In a microscope stage's ball guide, play is taken up on one side only, and this member holds the means for it. Its datum is the middle of the upper inner edge, x outward and y along the travel. It hangs under a moving plate with M3 threads at x 11, y ±18 and ±54, and 3 mm dowel holes at x 11, y ±36. Eleven 3 mm balls, loaded up or down by up to 22 N each, run at x −0.5, 3.15 mm down, on two 1 mm square wires 140 mm long. A hard steel strip 4 mm wide, 3.4 mm high and 139 mm long must press the wires' backs evenly, with about 10 N a ball, and be able to draw back 0.3 mm. The member is pushed on sideways last, so its dowels can only follow from below, and its outer side stays open to a key. 300 a year.

The strip decides the section. The groove must hold 1.25 mm of wire space, the 4 mm strip and 0.3 mm of retreat, so it is 5.55 mm deep and 3.5 mm high. In a 16 mm wide bar that leaves 10.45 mm of wall, enough thread for M3 set screws 8 mm long. Eight of them at a pitch of 18 mm spread the 110 N, about 14 N each.

The bar is 150 mm long and 6.5 mm thick, milled from 6061-T6 and anodised. The lip under the groove is 1.6 mm thick. If a ball's full 22 N pressed on it at the wire, 4.8 mm from the root, 10 mm of lip would see about 25 MPa.

The dowel holes open at the underside, with a small countersink there, because the pins go in after the bar is in place. Four counterbored holes take the fixing screws, and a threaded hole near each end takes a screw that closes the groove.

The model, in OpenSCAD:

```openscad
// Adjusting rail.

$fn = 96;
eps = 0.01;

HALF_DEPTH = 75;
MIDDLE_BOTTOM = -15.5;
BASE_TOP = -15.9;
BASE_THICK = 5.5;
Y_ROW = 88.5;
Y_ROW_Z = BASE_TOP - BASE_THICK / 2;
GUIDE_GAP = 1;
GROOVE = 3.5;
GROOVE_DEPTH = 1.25;
Y_RACE = 140;
GIB_THICK = 4;
GIB_PITCH = 18;
Y_GIB_SCREWS = 8;
GIB_ROOM = 0.3;  // behind each gib, for the sizes' scatter and to slacken the rows
GIB_GROOVE = GROOVE_DEPTH + GIB_THICK + GIB_ROOM;
RAIL_WIDTH = 16;
RAIL_THICK = 6.5;
RAIL_SCREW_X = 100;
RAIL_SCREW_PITCH = 36;
RAIL_DOWEL_SPAN = 72;
RAIL_COUNTERBORE = 3.2;
RAIL_INNER = Y_ROW + GUIDE_GAP / 2;
DOWEL = 3;
END_SCREW = 2.5;  // close the ends of the outer grooves
END_SCREW_LENGTH = 12;
END_SCREW_SEAT = 4.7;
PRESS = -0.03;
MOUTH = 0.6;
DOWEL_PRESS = DOWEL + PRESS;
DOWEL_MOUTH = DOWEL + MOUTH;
Y_RACE_END = (Y_RACE + DOWEL) / 2;
RAIL_SCREW_CLEAR = 3.4;
RAIL_SCREW_HEAD = 6;
GIB_SCREW = 3;

RAIL_HOLE_X = RAIL_SCREW_X - RAIL_INNER;
RAIL_ROW_Z = Y_ROW_Z - MIDDLE_BOTTOM;

// Evenly spaced places about zero.
function row(count, pitch) = [for (k = [0 : count - 1]) (k - (count - 1) / 2) * pitch];

// A through hole from a face at z = 0 up to depth.
module hole(d, depth) {
    translate([0, 0, -eps])
        cylinder(d = d, h = depth + 2 * eps);
}

module counterbore_hole(d, depth, bore_d, bore_depth) {
    hole(d, depth);
    translate([0, 0, -eps])
        cylinder(d = bore_d, h = bore_depth + eps);
}

// The countersink is at 90 degrees.
module countersink_hole(d, depth, sink_d) {
    hole(d, depth);
    translate([0, 0, -eps])
        cylinder(r1 = sink_d / 2 + eps, r2 = 0, h = sink_d / 2 + eps);
}

// Places on the bottom face, with z into the rail.
module from_below(ys) {
    for (y = ys)
        translate([RAIL_HOLE_X, y, -RAIL_THICK])
            children();
}

// Places on the outer side, with z into the rail.
module from_side(ys) {
    for (y = ys)
        translate([RAIL_WIDTH, y, RAIL_ROW_Z])
            rotate([0, -90, 0])
                children();
}

difference() {
    translate([0, -HALF_DEPTH, -RAIL_THICK])
        cube([RAIL_WIDTH, 2 * HALF_DEPTH, RAIL_THICK]);

    // gib groove
    translate([-eps, -HALF_DEPTH - eps, RAIL_ROW_Z - GROOVE / 2])
        cube([GIB_GROOVE + eps, 2 * (HALF_DEPTH + eps), GROOVE]);

    // screw holes
    from_below(row(4, RAIL_SCREW_PITCH))
        counterbore_hole(RAIL_SCREW_CLEAR, RAIL_THICK, RAIL_SCREW_HEAD, RAIL_COUNTERBORE);

    // dowel holes
    from_below(row(2, RAIL_DOWEL_SPAN))
        countersink_hole(DOWEL_PRESS, RAIL_THICK, DOWEL_MOUTH);

    // gib screw holes
    from_side(row(Y_GIB_SCREWS, GIB_PITCH))
        hole(GIB_SCREW, RAIL_WIDTH - GIB_GROOVE);

    // race end holes; with its head seated, a screw's tip is level with the groove's mouth
    from_side(row(2, 2 * Y_RACE_END))
        counterbore_hole(END_SCREW, RAIL_WIDTH - GIB_GROOVE, END_SCREW_SEAT, RAIL_WIDTH - END_SCREW_LENGTH);
}
```
